Along the front of a robot's 594 mm beam, a belt runs round two idlers, and this cover keeps fingers and stray tubes out of it; 120 are made a year. Take the line through the idlers' axes and the tops of their M4 threaded posts as datum. The posts stand 20 and 575 mm from the beam's rear end, and each idler moves 2.5 mm either way for tensioning. A belt clamp travels inside, reaching 24 mm outward and up to 4.5 mm below the post tops. A cable chain passes 39 mm outward, a switch on the arm passes 54 mm below the post tops, and a carriage bracket comes down 15 mm inward. The carriage's deck, from which it hangs, passes 14 mm above the post tops and reaches 5 mm outward. A screwed-on plate closes each end of the beam and of the cover, 594 mm apart; the rear one has a switch tab that reaches 32 mm outward inside the cover. It may be leaned on, and must come off with the robot on its press.

The arm has to reach the belt from below and the carriage from the inner side, so only the top and the outer side can be closed. That makes an L, laser-cut from 2 mm S355MC steel with one bend and powder-coated.

The top is 42 mm wide. It reaches 7 mm past the posts' line, clear of the carriage bracket. The outer face stands 35 mm from that line, between the belt clamp and the cable chain with 4 mm left to the chain. The skirt ends 51 mm below the post tops, 3 mm above the switch. At the rear it has 1 mm to the switch tab, and a hard push there comes to rest on the tab.

The single bend also keeps the sheet from sagging over the 555 mm between the posts, so two screws from above hold it. It does little against twisting, and that sets the thickness. A push of 100 N on the skirt's lower edge, midway, sends 100 x 51 / 2 = 2550 N mm to each post. In 1.2 mm sheet, with J = 93 x 1.2³ / 3 = 54 mm⁴ and G = 80 000 N/mm², the edge would swing in by 2550 x 277 / (80 000 x 54) x 51 = 8.3 mm, of the 9.8 mm to the belt clamp. If 30 mm of sheet carries that moment at each post, it would see 2550 / (30 x 1.2² / 6) = 354 N/mm², and common sheet steel yields near 200. The 2 mm sheet has J = 93 x 2³ / 3 = 248 mm⁴. Its edge swings in by 2550 x 277 / (80 000 x 248) x 51 = 1.8 mm, of the 9 mm that it leaves to the belt clamp, and it sees 128 N/mm². But a push right at a post puts the whole 100 x 51 = 5100 N mm into that one, and 5100 / (30 x 2² / 6) = 255 N/mm². So the steel is S355MC, which yields at 355 and can be bent to the 2 mm inside radius.

The two screws' holes are slots, 4.5 mm wide with 2.5 mm of travel either way. The posts stand on the idlers, and the cover must still fit after the belt has been tensioned.

The deck above and the chain outside leave no room to lift the cover away. It slides out forward, once its two screws and the front end plate are off. At 594 mm, just the gap between the end plates, it would leave nothing for the powder coat or the cutting tolerance. So it is 593 mm long, 0.5 mm less at each end. The end plates' designer is asked to raise their upper edge over the cover by 0.8 mm, level with the 2 mm sheet's top, and to round its outer corner to 4 mm like the bend.

CAD program (FreeCAD, mm):

```python
"""Beam cover, of S355MC. From the beam's rear end, at the cover's top outer edge; the slots let the idlers move."""

import math
import FreeCAD as App
import Part
from FreeCAD import Vector

CLEAR = {3: 3.4, 4: 4.5, 5: 5.5, 6: 6.6, 8: 9, 10: 11}
WASHER = {4: (4.3, 9, 0.8), 5: (5.3, 10, 1), 6: (6.4, 12, 1.6), 8: (8.4, 16, 1.6), 10: (10.5, 20, 2)}
COVER_T, COVER_R = 2, 2  # it may be leaned on
BEAM_X = (-161, 433)
END_Y = (-190, -77)
END_NOTCH = (-145, 346)
IDLER_X = (-141, 414)
IDLER_Y = -155
IDLER_Z = 367
IDLER_L = 19
IDLER_TRAVEL = 2.5
BEAM_L = BEAM_X[1] - BEAM_X[0]
END_GAP = 0.5  # to each end plate, for the powder coat and the cutting tolerance
BEAM_COVER_TOP = IDLER_Z + IDLER_L + WASHER[5][2] + 10 + COVER_T  # it lies on a spacer at each idler


def slot(width, x0, x1, y, depth):
    """A slot with round ends between two centres that lie along x, from z = 0 down."""
    r = width / 2
    a, b = Vector(x0, y - r, 0), Vector(x1, y - r, 0)
    c, d = Vector(x1, y + r, 0), Vector(x0, y + r, 0)
    wire = Part.Wire([
        Part.LineSegment(a, b).toShape(),
        Part.Arc(b, Vector(x1 + r, y, 0), c).toShape(),
        Part.LineSegment(c, d).toShape(),
        Part.Arc(d, Vector(x0 - r, y, 0), a).toShape(),
    ])
    return Part.Face(wire).extrude(Vector(0, 0, -depth))


def bent(x, thickness, radius, width, bottom):
    """The section of a bent sheet at x, with its outer corner at y = z = 0 and an inside radius."""
    outer = radius + thickness
    diagonal = math.sqrt(0.5)

    def point(y, z):
        return Vector(x, y, z)

    def middle(r):
        return point(outer - r * diagonal, -outer + r * diagonal)

    wire = Part.Wire([
        Part.LineSegment(point(width, 0), point(outer, 0)).toShape(),
        Part.Arc(point(outer, 0), middle(outer), point(0, -outer)).toShape(),
        Part.LineSegment(point(0, -outer), point(0, bottom)).toShape(),
        Part.LineSegment(point(0, bottom), point(thickness, bottom)).toShape(),
        Part.LineSegment(point(thickness, bottom), point(thickness, -outer)).toShape(),
        Part.Arc(point(thickness, -outer), middle(radius), point(outer, -thickness)).toShape(),
        Part.LineSegment(point(outer, -thickness), point(width, -thickness)).toShape(),
        Part.LineSegment(point(width, -thickness), point(width, 0)).toShape(),
    ])
    return Part.Face(wire)


screw_y = IDLER_Y - END_Y[0]
part = bent(END_GAP, COVER_T, COVER_R, screw_y + 7, END_NOTCH[1] - BEAM_COVER_TOP).extrude(Vector(BEAM_L - 2 * END_GAP, 0, 0))
for x in IDLER_X:
    part = part.cut(slot(CLEAR[4], x - BEAM_X[0] - IDLER_TRAVEL, x - BEAM_X[0] + IDLER_TRAVEL, screw_y, COVER_T))

result = part
Part.show(result)
```
